- Holds the stereo camera in a walking robot's head, steady enough that the picture doesn't shake as it steps about twice a second.
- Datum: neck pitch axis; x forward, y left, z up.
- Below: the head bracket's top face at z = 81, with M3 threads at x = −26, y = ±14. It supports the part as far forward as x = −2.
- Camera: 75 g, 90 mm wide, 25 tall and 25 deep. Its back face is at x = 10 and its middle at z = 172. M3 threads, 6 mm deep, in that face at y = ±22.5, z = 172.
- It stands inside a helmet, dry and out of reach.
- 20 a year.

Two faces at right angles, each with two screws, call for one bent strip. It is cut by laser from 1.9 mm 5052-H32, which bends without cracking, and bent once on a 2 mm inner radius.

The width of 56 mm leaves 3.8 mm outside the camera's screw holes. The base runs back 44 mm from the camera's face to reach the bracket's threads, and the upright ends 10 mm above the camera's screws.

The upright is a cantilever 91 mm high. Its stiffness is 3 × 70,000 × 32 / 91³ = 8.9 N/mm, which with 75 g gives about 55 Hz. The overhanging base lowers that somewhat, but it stays far above two steps a second, so no ribs are needed.

The part in CadQuery (millimetres):

```python
"""Camera carrier."""

import cadquery as cq

CLEAR = {2: 2.4, 2.5: 2.9, 3: 3.4, 4: 4.5, 5: 5.5, 6: 6.6, 8: 9}
CAMERA = (10, 172, 25, 90, 25)  # back face, height, depth, width, tallness
CARRIER_T, CARRIER_W, CARRIER_SCREWS, CAMERA_SCREW_Y = 1.9, 56, ((-26, -14), (-26, 14)), 22.5

DECK_Z = 81
CAMERA_SEATS = [(-CAMERA_SCREW_Y, 0), (CAMERA_SCREW_Y, 0)]

x, top, t = CAMERA[0], CAMERA[1] + 10, CARRIER_T
carrier = (
    cq.Workplane("XZ")
    .moveTo(-34, DECK_Z)
    .lineTo(x - t - 2, DECK_Z)
    .tangentArcPoint((x, DECK_Z + t + 2), relative=False)
    .lineTo(x, top)
    .lineTo(x - t, top)
    .lineTo(x - t, DECK_Z + t + 2)
    .tangentArcPoint((x - t - 2, DECK_Z + t), relative=False)
    .lineTo(-34, DECK_Z + t)
    .close()
    .extrude(CARRIER_W / 2, both=True)
)
deck_holes = (
    cq.Workplane("XY", origin=(0, 0, DECK_Z))
    .pushPoints(CARRIER_SCREWS)
    .circle(CLEAR[3] / 2)
    .extrude(t)
)
camera_holes = (
    cq.Workplane("YZ", origin=(x, 0, CAMERA[1]))
    .pushPoints(CAMERA_SEATS)
    .circle(CLEAR[3] / 2)
    .extrude(-t)
)

result = carrier.cut(deck_holes).cut(camera_holes)
```
